Two flat aerials on a drone's tail need protecting from fingers and scratches. Each lies flush in the outer face of a plastic arm, and the two arms are mirror images.

Measure up the arm from its foot line. The face is flat from 2.5 to 18.5 mm, 9.9 mm wide, and its edges lean back 0.31 mm per mm. Its upper front corner has a 3.5 mm radius.

The aerial is 5.4 mm wide, centred between the edges, from 3.5 to 16 mm up. Below it, an open pocket for the soldered lead runs to 7.5 mm. The cover must let 5.8 GHz through. It carries no load beyond handling. Quantity: 60,000 a year.

A plain film does this job: polycarbonate passes the radio signal, and 0.175 mm hardly thickens the arm. I cut it on a steel-rule die and glue it on.

It covers the whole flat face rather than only the aerial. The glue then has a border of about 2 mm on each side, and no edge crosses the middle of the arm where a fingernail could lift it. The outline stays 0.1 mm inside the face all round, which makes it 9.7 mm wide and about 15.9 mm long.

Three corners have 0.6 mm radii. The upper front one has 2.6 mm, to follow the arm's rounded tip. The film has no front or back, so turning it over fits the mirrored arm and one die serves both.

CAD program (CadQuery, mm):

```python
"""Antenna cover."""

import math
import cadquery as cq

FIN_BASE = 3.2
FIN_TOP = 21.4
FIN_SPREAD = 21
FIN_BEND_R = 3.6
FIN_FRONT, FIN_CHORD, FIN_SWEEP, FIN_TIP_BREAK, FIN_TIP_R = -2.7, 9.9, 18.5, 0.9, 3.5
FILM_T = 0.175
PAD_R = 0.6


def tan(degrees):
    return math.tan(math.radians(degrees))


def polar(r, degrees):
    return r * math.cos(math.radians(degrees)), r * math.sin(math.radians(degrees))


def fin_edge_x(z):
    return FIN_FRONT + (z - FIN_BASE) * tan(FIN_SWEEP)


def arm_outline(width, low, high):
    """A strip on the arm's plane, swept back like the arm."""
    middle = lambda up: fin_edge_x(FIN_BASE + up * polar(1, FIN_SPREAD)[0]) + FIN_CHORD / 2
    return [(middle(low) - width / 2, low), (middle(low) + width / 2, low), (middle(high) + width / 2, high), (middle(high) - width / 2, high)]


def cover_outline():
    """The arm's whole flat outer face, with the radius of each corner."""
    low, high = FIN_BEND_R * tan(45 - FIN_SPREAD / 2), (FIN_TOP - FIN_TIP_BREAK - FIN_BASE) / polar(1, FIN_SPREAD)[0]
    return [(*p, r) for p, r in zip(arm_outline(FIN_CHORD - 0.2, low + 0.1, high - 0.1), (PAD_R, PAD_R, PAD_R, FIN_TIP_R - 0.9))]


corners = cover_outline()
thickness = FILM_T

film = cq.Workplane("XY").polyline([p[:2] for p in corners]).close().extrude(thickness)
for x, y, radius in corners:
    film = film.edges(cq.selectors.NearestToPointSelector((x, y, thickness / 2))).fillet(radius)

result = film
```
